The carriage of a small engraver's slide carries either the work table or the laser head. Datum: the slide's centre at the level of the rods; X across, Y along the travel, Z away from the base.

- Rods of 2.96 mm lie at X = 26 and X = -22. Sintered bronze bushes, 3 x 6 x 4 mm, are in stock for the first.
- Travel is 38 mm, between stops at Y = ±40 near X = 26.
- The load sits at Z = 8.5 on four M3 screws at (±12, ±16), which enter 4 to 5 mm.
- A thread follower sits on a flat at Z = 4.6, with two 2.2 mm tapping screws at X = 21, Y = -6.5 and 0.5, reaching 7.2 mm down. The lead screw is at X = 39.
- Loads: 2.5 N towards the base, centred between the rods, and 3 N of thrust. The laser's slide stands upright with the rod at X = 26 on top, so there the moving weight, about 1 N, acts towards -X. A warm laser may be attached, up to 55 °C.
- The base's face is at Z = -5, a motor and its bracket start at X = 31.5, and a guard ends at X = -25.5.
- 20,000 a year.

The stops and the travel fix the length: 80 - 38 = 42 mm. I mould it in PPS with 40% glass, which shrinks little and stays stiff when warm, so the bushes keep their line.

The two bushes are moulded in at the ends, 36 mm apart. Thrust acts 13 mm beside the main rod, so each takes 3 x 13 / 36 = 1.1 N sideways. On the laser's upright slide the weight adds 0.5 N to each, which makes at most 1.6 N.

On the other rod a fork guides only in height, so rods that are not quite parallel do not jam it. Two jaws bear on the rod from above with 0.02 mm of play. A third, 0.25 mm below, only keeps the carriage from lifting. The jaws are staggered along Y, so the mould forms them without a side core; only the bushes need cores.

The deck is 2 mm thick, with walls round it. Posts of 8 mm rise to the load and have 4 mm holes for threaded inserts. Bosses below the follower's flat give its screws their full depth.

CAD program (CadQuery, mm):

```python
"""Carriage. Z = 0 is the level of the rods."""

import math
import cadquery as cq

DRAFT = 1
ROD_D = 2.96
MAIN_X = 26
ROD_Z = 5
BUSH_D = 6
BUSH_L = 4
CARRIAGE_L, CARRIAGE_LEFT, CARRIAGE_WALL, CARRIAGE_R = 42, -18.5, 2, 1
HOUSING_R, HOUSING_L, ROD_WAY = 4.5, 6, 4  # each bush is moulded in between two lips
BUSHES_Y = [s * (CARRIAGE_L - HOUSING_L) / 2 for s in (-1, 1)]
DECK_Z, POST_Z, POST_D, POST_X, POST_Y, POST_FILLET = 9.6, 13.5, 8, 12, 16, 0.6
DECK_OPENING = (20, 16)
JAW_TIP, JAW_W, JAW_T, JAW_PITCH, JAW_PLAY = -24.5, 5, 2, 14, (0.02, 0.25)  # fork on the second rod: weight holds two jaws on it, a third is a keeper
SHUT_OFF = 5  # lean of the parting's steps at the jaws, and of the lower jaw's stem
INSERT_D = 4
POSTS = [(x, y) for x in (-POST_X, POST_X) for y in (-POST_Y, POST_Y)]
FOLLOWER_Y = -3
FOLLOWER_SCREW_X = 21
FOLLOWER_SCREW_PITCH = 7
FOLLOWER_PILOT, FOLLOWER_BOSS, FOLLOWER_BOSS_DROP = 1.8, 4.6, 3
FOLLOWER_SCREWS = [(FOLLOWER_SCREW_X, FOLLOWER_Y + s * FOLLOWER_SCREW_PITCH / 2) for s in (-1, 1)]


def span(x0, x1, y0, y1, z=0):
    """A rectangle by its edges."""
    return cq.Workplane("XY", origin=((x0 + x1) / 2, (y0 + y1) / 2, z)).rect(abs(x1 - x0), abs(y1 - y0))


CARRIAGE_RIGHT = MAIN_X + HOUSING_R
UPPER_JAWS = [(JAW_TIP, CARRIAGE_LEFT + 1, y - JAW_W / 2, y + JAW_W / 2) for y in (-JAW_PITCH / 2, JAW_PITCH / 2)]
LOWER_JAW = (JAW_TIP, CARRIAGE_LEFT + CARRIAGE_WALL, -JAW_W / 2, JAW_W / 2)
UPPER_GAP, LOWER_GAP = (ROD_D / 2 + play for play in JAW_PLAY)
LOWER_LEAN = LOWER_GAP * math.tan(math.radians(SHUT_OFF))


def carriage_room():
    """The hollow under the deck, less the bush housings, the rib and the bosses."""
    half = CARRIAGE_L / 2
    height = DECK_Z - ROD_Z - CARRIAGE_WALL
    room = span(
        CARRIAGE_LEFT + CARRIAGE_WALL, CARRIAGE_RIGHT - CARRIAGE_WALL, CARRIAGE_WALL - half, half - CARRIAGE_WALL
    ).extrude(height)
    for s in (-1, 1):
        room = room.cut(span(MAIN_X - HOUSING_R, CARRIAGE_RIGHT, s * (half - HOUSING_L), s * half).extrude(height))
    room = room.cut(span(FOLLOWER_SCREW_X - 0.7, FOLLOWER_SCREW_X + 0.7, -half, half).extrude(height))
    return room.cut(cq.Workplane("XY").pushPoints(FOLLOWER_SCREWS).circle(FOLLOWER_BOSS / 2).extrude(height))


def rod_way():
    """The rod's way from bush to bush, through the inner lips; it is open below."""
    length = 3 * HOUSING_R
    return (
        cq.Workplane("XZ", origin=(MAIN_X, 0, 0))
        .center(0, (ROD_WAY - length) / 2)
        .slot2D(length, ROD_WAY, 90)
        .extrude(BUSHES_Y[1] - BUSH_L / 2, both=True)
    )


deck, half = DECK_Z - ROD_Z, CARRIAGE_L / 2
housing = (
    cq.Workplane("XY")
    .rect(2 * HOUSING_R, HOUSING_L)
    .extrude(-HOUSING_R - 1, taper=DRAFT)
    .intersect(cq.Workplane("XZ").circle(HOUSING_R - 0.1).extrude(HOUSING_L, both=True))
)

plan = (
    cq.Sketch()
    .push([((CARRIAGE_LEFT + CARRIAGE_RIGHT) / 2, 0)])
    .rect(CARRIAGE_RIGHT - CARRIAGE_LEFT, CARRIAGE_L)
    .reset()
    .vertices("<X")
    .fillet(CARRIAGE_R + CARRIAGE_WALL)
    .reset()
)
carriage = cq.Workplane("XY").placeSketch(plan).extrude(deck, taper=DRAFT).cut(carriage_room())
for y in BUSHES_Y:
    carriage = carriage.union(housing.translate((MAIN_X, y, 0)))

for jaw in UPPER_JAWS:
    carriage = carriage.union(span(*jaw, z=UPPER_GAP).extrude(JAW_T))
carriage = carriage.union(span(*LOWER_JAW, z=-LOWER_GAP).extrude(-JAW_T, taper=DRAFT))
stem = (
    cq.Workplane("YZ", origin=(CARRIAGE_LEFT, 0, 0))
    .polyline([
        (-JAW_W / 2 - LOWER_LEAN, 0),
        (-JAW_W / 2, -LOWER_GAP),
        (JAW_W / 2, -LOWER_GAP),
        (JAW_W / 2 + LOWER_LEAN, 0),
    ])
    .close()
    .extrude(CARRIAGE_WALL)
)
carriage = carriage.union(stem)

posts = (
    cq.Workplane("XY", origin=(0, 0, deck))
    .pushPoints(POSTS)
    .circle(POST_D / 2)
    .extrude(POST_Z - DECK_Z, taper=DRAFT)
)
carriage = (
    carriage.union(posts)
    .edges("%CIRCLE")
    .filter(lambda e: e.IsClosed() and abs(e.Center().z - deck) < 0.01)
    .fillet(POST_FILLET)
)

bosses = (
    cq.Workplane("XY")
    .pushPoints(FOLLOWER_SCREWS)
    .circle(FOLLOWER_BOSS / 2)
    .extrude(-FOLLOWER_BOSS_DROP, taper=DRAFT)
)
carriage = carriage.union(bosses)
carriage = carriage.cut(cq.Workplane("XY").pushPoints(POSTS).circle(INSERT_D / 2).extrude(POST_Z, both=True))
carriage = carriage.cut(
    cq.Workplane("XY").pushPoints(FOLLOWER_SCREWS).circle(FOLLOWER_PILOT / 2).extrude(POST_Z, both=True)
)

opening = (
    cq.Workplane("XY", origin=(0, 0, deck))
    .rect(*DECK_OPENING)
    .extrude(-CARRIAGE_WALL)
    .edges("|Z")
    .fillet(3)
)
carriage = carriage.cut(opening)

for y in BUSHES_Y:
    bush = cq.Workplane("XZ", origin=(MAIN_X, y, 0))
    carriage = carriage.cut(bush.circle(BUSH_D / 2).extrude(BUSH_L / 2, both=True))
    lips = cq.Workplane("XZ", origin=(MAIN_X, y, 0))
    carriage = carriage.cut(lips.circle(ROD_WAY / 2).extrude(HOUSING_L / 2, both=True))
carriage = carriage.cut(rod_way())

result = carriage
```
